As a robot thumb bends, a pair of links, one on each side, makes its first segment follow the second. Each link joins two parallel pins 52.5 mm apart: a hardened 2 mm dowel on the thumb's carrier and a 2.47 mm pivot pin on the second segment. Both pins turn in it. It runs in a gap 1.4 mm wide between the first segment's side plate and ribs inside the sleeve, at 17 and 31 mm from the base pivot. A lean of 78 N on the open thumb pulls each link with about 430 N. A push on the thumb's back loads it the other way, but more lightly. The joints are greased and stay dry. We need 2,000 links a year.

In a 1.4 mm gap the link can only be a flat strip, so it is 1 mm sheet with 0.2 mm free on each side. The strip is 4.4 mm wide from end to end, with round ends. The weakest place is beside the 2.5 mm hole, where 1.9 mm² is left: 430 / 1.9 = 226 MPa. Spring-hard 301 carries that easily.

In compression a free strip this thin would buckle at about 250 N. The side plate and the ribs hold it after 0.2 mm of bow, so it needs no stiffening flange, which would not fit anyway.

It is laser-cut, and both holes are reamed, 2.03 mm for the dowel and 2.5 mm for the pivot pin, because their play shows at the thumb's tip.

CAD program (FreeCAD, mm):

```python
"""Thumb base link. A grip pulls it; a load on the thumb's back pushes it."""

import math
import FreeCAD as App
import Part
from FreeCAD import Vector


def polar(radius, angle):
    """A point in the plane of a linkage, as a complex number."""
    a = math.radians(angle)
    return complex(radius * math.cos(a), radius * math.sin(a))


EYE_R = 2.2
THUMB_L = 56
THUMB_POSE = 21
MIDDLE_POSE = -25.5
MIDDLE_ARM = polar(6.7, 107)
CARRIER_ANCHOR = polar(8.8, -25)
SHEET_T = 1
PIN_D = 2.5
DOWEL_RUN = 2.03

THUMB_KNUCKLE = polar(THUMB_L, THUMB_POSE)
BASE_LINK = THUMB_KNUCKLE + MIDDLE_ARM * polar(1, THUMB_POSE + MIDDLE_POSE) - CARRIER_ANCHOR

far = abs(BASE_LINK)
outline = Part.Wire([
    Part.LineSegment(Vector(0, -EYE_R, 0), Vector(far, -EYE_R, 0)).toShape(),
    Part.Arc(Vector(far, -EYE_R, 0), Vector(far + EYE_R, 0, 0), Vector(far, EYE_R, 0)).toShape(),
    Part.LineSegment(Vector(far, EYE_R, 0), Vector(0, EYE_R, 0)).toShape(),
    Part.Arc(Vector(0, EYE_R, 0), Vector(-EYE_R, 0, 0), Vector(0, -EYE_R, 0)).toShape(),
])
bar = Part.Face(outline).extrude(Vector(0, 0, SHEET_T))
for x, d in ((0, DOWEL_RUN), (far, PIN_D)):
    bar = bar.cut(Part.makeCylinder(d / 2, SHEET_T, Vector(x, 0, 0)))

result = bar
Part.show(result)
```
